The chain case behind our hopper needs a bottom that catches grease and wash water and lets the water out. Lengths count backward from the case's front face, heights from the lower shaft's axis.

The front wall is 3 thick. Its side flanges turn backward, are 218 apart inside with an inner bend radius of 4, and end at 32. Its lower edge is at -117. The drive plate's front face is at 94. A removable cover comes down from above; its sides are 221 apart outside, start at 32.5 and end at height -86. Two round pillars of 16 run from front to back at ±36, height -92. No load apart from an earth stud. Washdown daily, 25 a year.

Between the flanges the case already has sides; behind them it has none below the cover. So the tray is a floor with two low walls, and the walls start only where the flanges end.

Floor and walls are one piece of 1.5 mm 304 sheet, laser-cut and folded. It carries nothing, so thin sheet will do. The walls are 221 apart outside, in line with the cover, and end at -87, 1 mm under its edge, so the cover comes down without catching. The rear edge stops at 93.5, half a millimetre short of the drive plate, which can then be taken off and put back freely. But the floor has no rim there, so as drawn grease and wash water run out through this slit. It must be closed from below with a bead of silicone once the plate is on; the bead is cut when the plate comes off, and renewed afterwards.

In front, the floor runs on as a tongue 218 wide between the flanges up to the wall. Its corners have a radius of 4.2 to follow the wall's inner bends, which keeps the weld gap small. Where the tongue meets the folds, a bend relief of 1.5 x 4 goes through the floor at each side. The folds need them, but left open these two let grease drip out, so they are filled with weld, using filler rod, when the tray is welded in. The model shows the tray as folded, before welding. The floor lies 15.5 below the pillars. A 6 mm hole in the middle drains it.

The model, in FreeCAD:

```python
"""Case tray."""

import FreeCAD as App
import Part
from FreeCAD import Vector

THIN = 1.5
THICK = 3
CASE_Y = 112
CASE_LOW_H, CASE_FLANGE, CASE_L, SEAM_H = -117, 32, 102, -86
DRIVE_T = 8


def both(half):
    return -half, half


def block(xs, ys, zs):
    size = [b - a for a, b in (xs, ys, zs)]
    return Part.makeBox(*size, Vector(xs[0], ys[0], zs[0]))


def trough(xs, ys, zs, r):
    """Block with its two lower edges along X rounded."""
    body = block(xs, ys, zs)
    edges = [
        e for e in body.Edges
        if abs(e.CenterOfMass.z - zs[0]) < 1e-3 and abs(abs(e.CenterOfMass.y) - ys[1]) < 1e-3
    ]
    return body.makeFillet(r, edges)


def folded(y, low, top, t, r, span):
    """Sheet of thickness t along a U-shaped mid-line, bent at its corners with inside radius r, and extruded over span."""
    outer = trough(span, both(y + t / 2), (low - t / 2, top), r + t)
    inner = trough((span[0] - 1, span[1] + 1), both(y - t / 2), (low + t / 2, top + 1), r)
    return outer.cut(inner)


y, low = CASE_Y - THICK + THIN / 2, CASE_LOW_H + THIN / 2
pan = folded(y, low, SEAM_H - 1, THIN, THIN, (CASE_FLANGE, CASE_L - DRIVE_T - 0.5))
tongue = block((THICK, CASE_FLANGE), both(CASE_Y - 2 * THICK - 1), (CASE_LOW_H, CASE_LOW_H + THIN))
# The bend reliefs beside the tongue are filled with weld when the tray is welded in; they are drawn as folded
flange = block((THICK, CASE_FLANGE - THIN), both(CASE_Y - THICK), (CASE_LOW_H, CASE_LOW_H + THIN))
pan = pan.multiFuse([tongue, flange]).removeSplitter()

corners = [
    e for e in pan.Edges
    if abs(e.CenterOfMass.x - THICK) < 1e-3 and abs(e.CenterOfMass.z - low) < 1e-3
]
pan = pan.makeFillet(THICK + 1.2, corners)
pan = pan.cut(Part.makeCylinder(6 / 2, THIN + 2, Vector(CASE_L / 2, 0, CASE_LOW_H - 1)))  # drain

result = pan
Part.show(result)
```
